Two hand knobs clamp a screw presenter sideways against a fence, and this part carries them. It stands on a 10 mm mount plate beside the presenter.

Datum: the middle of its foot.
- The mount plate has two M4 threads, 50 either side of the datum, parallel to the presenter.
- The presenter's flat side is 24 away and 172 long.
- Each knob is 38 across, on an M6 stud 25 long. Fingers must get between the two, and neither may foul the level of the plate's top.
- Pads on the studs press the presenter with up to 400 N each.
- M4 x 20 screws are stocked for this machine.
- Users turn the knobs at every change of screws.
- One per machine, 300 machines a year.

Two threads facing sideways and two screws going down fit in a plain bar. I saw it from 6061-T6 flat bar, 116 x 12 x 30, then drill, tap and anodise it.

The M6 threads pass through the 12 mm thickness, two diameters of thread for studs that are turned often. They are 60 apart, leaving 22 mm between the knobs, and 19 up, so a 19 mm radius doesn't dip below the plate's top.

The M4 screws stand at the ends, clear of the studs. Their heads sit in counterbores 17 deep with 13 mm of bar beneath, so the stocked 20 mm screws reach 7 mm into the plate.

Both pads together push 800 N at 19 mm height. Tipping over the bar's edge, 6 mm from the screws, that pulls about 1.3 kN on each M4.

The model, in FreeCAD:

```python
"""Knob bar."""

import FreeCAD as App
import Part
from FreeCAD import Vector

PY = Vector(0, 1, 0)
PZ = Vector(0, 0, 1)


def spots(way, xs, ys, zs):
    """A grid of places on a face that looks toward way."""
    xs, ys, zs = ([v] if isinstance(v, (int, float)) else v for v in (xs, ys, zs))
    return [(Vector(x, y, z), way) for x in xs for y in ys for z in zs]


def pair(half, middle=0):
    return middle - half, middle + half


CLEARANCE = {3: 3.4, 4: 4.5, 5: 5.5, 6: 6.6}  # ISO 273, medium
COUNTERBORE = {3: (6.5, 3.5), 4: (8, 4.5), 5: (9.5, 5.5), 6: (11, 6.3)}  # for ISO 4762
KNOB_BAR_SIZE = (116, 12, 30)
KNOB_BAR_SCREWS, KNOBS = spots(PZ, pair(50), 0, KNOB_BAR_SIZE[2]), spots(PY, pair(30), KNOB_BAR_SIZE[1] / 2, 19)
FENCE_GRIP = 13


def bar(size):
    return Part.makeBox(*size, Vector(-size[0] / 2, -size[1] / 2, 0))


def drill(shape, pattern, diameter, depth):
    return shape.cut([Part.makeCylinder(diameter / 2, depth, origin, way * -1) for origin, way in pattern])


def clear(shape, pattern, thread, depth):
    return drill(shape, pattern, CLEARANCE[thread], depth)


def counterbore(shape, pattern, thread, depth, head_depth=None):
    shape = clear(shape, pattern, thread, depth)
    return drill(shape, pattern, COUNTERBORE[thread][0], head_depth or COUNTERBORE[thread][1])


def tap_through(shape, pattern, thread, depth):
    return drill(shape, pattern, thread, depth)


fence = bar(KNOB_BAR_SIZE)
fence = counterbore(fence, KNOB_BAR_SCREWS, 4, KNOB_BAR_SIZE[2], KNOB_BAR_SIZE[2] - FENCE_GRIP)
fence = tap_through(fence, KNOBS, 6, KNOB_BAR_SIZE[1])

result = fence
Part.show(result)
```
